A plastic cap closes a robot's wrist joint against dust and splashes. We need the seal between cap and housing.

The housing's milled rim lies on a plane cut at 22° through a round barrel, so it is an oval of 82 × 76 mm outside, with a wall about 3 mm wide. In that plane, from the oval's centre with x along its long axis, three plastic pegs of 6.3 mm, parallel to the barrel, pass through the joint at (17.5, ±27.7) and (−34.3, 0). Each goes into a boss 9.6 mm wide, with an M3 screw inside it. Above the joint the peg widens into a post of the cap, 7.3 mm wide at the first two and 6.8 mm at the third, with the cap's hollow round it. Water could creep in along these screws.

The pegs set the gap between cap and rim at 1.2 mm, measured square to the rim. The cap is thin and should not be bent by the seal. Fitters take it off for repairs, and the seal should then stay on the housing. The yearly need is 12,000.

A soft seal suits a thin cap: closed-cell foam closes the gap with little force and lets no water through its cells. I take a 2 mm sheet, so the fixed gap squeezes it by 0.8 mm, or 40%. One side is adhesive and stays on the housing when the cap comes off.

The shape is flat, so a steel-rule die cuts it in one stroke. The outside is an oval of 81.8 × 75.8 mm, just inside the rim's edge so that no foam shows. The band is 3.4 mm wide at the sides and covers the whole wall.

Round each peg the foam widens into a lug of 5.6 mm radius with a 5.5 mm hole. That leaves 2.85 mm of foam round the hole. The 6.3 mm peg pushes it back by 0.4 mm at the sides, so the foam grips the peg all round and keeps water from the screw out of the cap. A 7.1 mm hole, with 0.4 mm of room at the peg's sides, would not seal off the screw: there the cap's posts would press on 0.1 mm of the foam at two pegs and miss it by 0.16 mm at the third. A 5 mm hole would grip harder, but the peg stands in a 6.8 mm pocket of its boss, which is only 1.2 mm deep on the low side of the slope. There 1.4 mm of foam would hang over the pocket, enough to be caught under the peg's end and upset the gap; with 5.5 mm it is 1.1 mm. Along the oval the peg passes at a slant and then presses harder on the foam, which is soft enough to give way.

CAD program (CadQuery, mm):

```python
"""Small cap gasket."""

import math
import cadquery as cq

radius, slope = 38, 22
cap_screw_r, cap_screws = 32, (60, -60, 180)  # angle
GASKET = 2
CAP_PEG = 6.3
PEG_GRIP = 0.4  # on the radius: the foam's holes are smaller than the pegs, to keep out water from the screws


def tan(angle):
    return math.tan(math.radians(angle))


def polar(r, angle):
    return (r * math.cos(math.radians(angle)), r * math.sin(math.radians(angle)))


stretch, outer = math.hypot(1, tan(slope)), radius - 0.1
screws = [(x * stretch + 0.2, y) for x, y in (polar(cap_screw_r, a) for a in cap_screws)]
profile = (
    cq.Sketch()
    .ellipse(outer * stretch, outer)
    .ellipse((outer - 3.4) * stretch, outer - 3.4, mode="s")
    .push(screws)
    .circle(5.6)
    .circle(CAP_PEG / 2 - PEG_GRIP, mode="s")
    .reset()
    .clean()
)

result = cq.Workplane("XY").placeSketch(profile).extrude(GASKET)
```
